- One sheet of the stator iron in a small three-phase tachometer, which must give 3 V per 1,000 rpm up to 2,000 rpm.
- 24 sheets make a stack 12 mm long; 72,000 sheets a year.
- Rotor, on the same axis: a six-pole ring magnet, 44.7 mm over its sleeve, giving about 0.26 T in the gap.
- Winding: nine coils of 66 turns, 0.4 mm wire, each slot lined with 0.25 mm film.
- Seat: a bore of 76.1 mm, with a ledge under the outermost 2.5 mm. Three clamps press on the opposite face from radius 36 mm outward.
- For timing, the stack turns 3 degrees each way in its seat. The seat has a gap 9.2 mm wide, reaching out to radius 44 mm, in which something on the stack can be pushed and stopped. The gap lies 135 degrees round from the radius on which one coil side is centred.
- Around 100 C, dry.

72,000 thin, identical sheets call for a progressive die and insulated strip. I use 0.5 mm M400-50A.

Nine coils have eighteen sides, so there are 18 slots, three to a pole. The sheet is 76 mm outside and 46 mm in the bore, which leaves 0.65 mm to the rotor's sleeve.

The teeth have parallel sides, 3.6 mm apart. With a tooth pitch of 8 mm at the bore they carry 0.26 x 8 / 3.6 = 0.58 T. The yoke is 5 mm deep and carries about 0.63 T. Both are far from saturation, so the voltage stays in proportion to speed. The slots are 2 mm wide at the mouth, and the 0.4 mm wire passes through easily.

The slots end at radius 33 mm, so the ledge and the clamps bear on solid yoke.

An ear 5 mm wide reaches out to radius 41 mm. In the 9.2 mm gap it can move 2.1 mm each way, which is the 3 degrees asked for, and it gives a driver something to push.

CAD program (CadQuery, mm):

```python
"""Tacho lamination."""

import math
import cadquery as cq

SLOT_ROOT_R = 2.5
TACHO_R = 38
TACHO_BORE_R = 23
TACHO_SLOTS = 18
TACHO_TOOTH_W = 3.6
TACHO_SLOT_R = 33
TACHO_MOUTH = 2
TACHO_SHEET = 0.5
TACHO_EAR_R = 41
TACHO_EAR_W = 5
TACHO_EAR_ANGLE = 135


def flank(radius, slots, tooth):
    """Half the width of a slot between parallel teeth, at that radius."""
    return radius * math.tan(math.pi / slots) - tooth / 2 / math.cos(math.pi / slots)


def slot_corners(bore_r, bottom, slots, tooth, mouth):
    """A semi-closed slot on the X axis, open to the bore."""
    half = [(bore_r - 1, mouth / 2), (bore_r + 0.8, mouth / 2), (bore_r + 2, flank(bore_r + 2, slots, tooth)), (bottom, flank(bottom, slots, tooth))]
    return [(x, -y) for x, y in half] + half[::-1]


TACHO_SLOT = slot_corners(TACHO_BORE_R, TACHO_SLOT_R, TACHO_SLOTS, TACHO_TOOTH_W, TACHO_MOUTH)

ear = (
    cq.Workplane("XY")
    .box(TACHO_EAR_R, TACHO_EAR_W, TACHO_SHEET, centered=(False, True, False))
    .rotate((0, 0, 0), (0, 0, 1), TACHO_EAR_ANGLE)
)
bore = cq.Workplane("XY").circle(TACHO_BORE_R).extrude(TACHO_SHEET)
slot = (
    cq.Workplane("XY")
    .polyline(TACHO_SLOT)
    .close()
    .extrude(TACHO_SHEET)
    .edges("|Z and >X")
    .fillet(SLOT_ROOT_R)
)

lamination = cq.Workplane("XY").circle(TACHO_R).extrude(TACHO_SHEET).union(ear).cut(bore)
for k in range(TACHO_SLOTS):
    lamination = lamination.cut(slot.rotate((0, 0, 0), (0, 0, 1), k * 360 / TACHO_SLOTS))

result = lamination
```
